Behind the scroll of a hand-operated three-jaw chuck, a cover must shut the greased cavity and keep the scroll from backing into its three drive pinions. Measured forward from the end of the body's hub, which is 136 to 176 mm across with three M8 threads on 156 mm midway between pinions, the scroll's back face turns at 43 mm and spans 176 to 196 mm; the cavity is 310 mm across; and the pinions, fitted before the cover, point outward at 60, 180 and 300 degrees with their axes at 24 mm, 18 mm thick inside a radius of 98 mm, up to 44.5 mm thick from there to 122.5 mm, and 28 mm thick out to 158 mm. Behind the hub's end, the spindle leaves a room 280 mm across and 26 mm deep, a 120 mm bar passes through the middle, and 150 covers are needed a year.

The scroll needs a support 43 mm in front of a thin cover, past three pinions. I sand cast the part in grey iron, which also rubs well against a hard scroll. Turned from solid, it would need a blank over four times its own volume.

A collar around the hub reaches forward and stops 0.1 mm short of the scroll, so the scroll turns freely but can't sink into the pinions' teeth. Its outside is 194 mm, 1 mm inside those teeth. Three slots, 22 mm wide and open at the front, let the collar slide over the 18 mm pilots with 2 mm to spare.

The web is 12 mm thick and clears the pinions' teeth by 1.8 mm. It is 276 mm across, so it enters the spindle's room. An 8 mm rim in front fills the cavity to within 0.2 mm on each side, and passes the pinions' necks by 2 mm. Three sunk M8 screws hold it on the hub.

CAD program (CadQuery, mm):

```python
"""Chuck cover."""

import cadquery as cq

FIT = 0.05
M8_SINK = 8.5
M8_SINK_D = 14
BORE_D = 136
CAVITY_D, CAVITY_Z, HUB_D, HUB_BACK = 310, -33.5, 176, -94
LID_T, LID_STEP_D, LID_RIM_D, LID_RIM_T = 12, 276, 260, 8
LID_COLLAR_D, LID_CIRCLE, LID_NOTCH, LID_NOTCH_Z = 194, 156, 22, 13
SCROLL_HUB_T = 17.5
LID_COLLAR_H = CAVITY_Z - SCROLL_HUB_T - 2 * FIT - HUB_BACK
PINION_ANGLE = 60


def lid_section():
    """The chuck's back cover: its collar carries the scroll, its rim shuts the cavity."""
    hub, rim = HUB_D / 2 + FIT, CAVITY_D / 2 - 0.2
    return [(BORE_D / 2, -LID_T), (LID_STEP_D / 2, -LID_T), (LID_STEP_D / 2, 0), (rim, 0), (rim, LID_RIM_T), (LID_RIM_D / 2, LID_RIM_T),
            (LID_RIM_D / 2, 0), (LID_COLLAR_D / 2, 0), (LID_COLLAR_D / 2, LID_COLLAR_H), (hub, LID_COLLAR_H), (hub, 0), (BORE_D / 2, 0)]


# reliefs for the pinions
notches = (
    cq.Workplane("XY", origin=(0, 0, LID_NOTCH_Z))
    .polarArray(HUB_D / 2, PINION_ANGLE, 360, 3)
    .rect(2 * LID_NOTCH, LID_NOTCH)
    .extrude(LID_COLLAR_H)
)

result = (
    cq.Workplane("XZ")
    .polyline(lid_section())
    .close()
    .revolve(360, (0, 0, 0), (0, 1, 0))
    .cut(notches)
    .faces("<Z")
    .workplane(origin=(0, 0, 0))
    .polarArray(LID_CIRCLE / 2, 0, 360, 3)
    .cboreHole(9, M8_SINK_D, M8_SINK, LID_T)
)
```
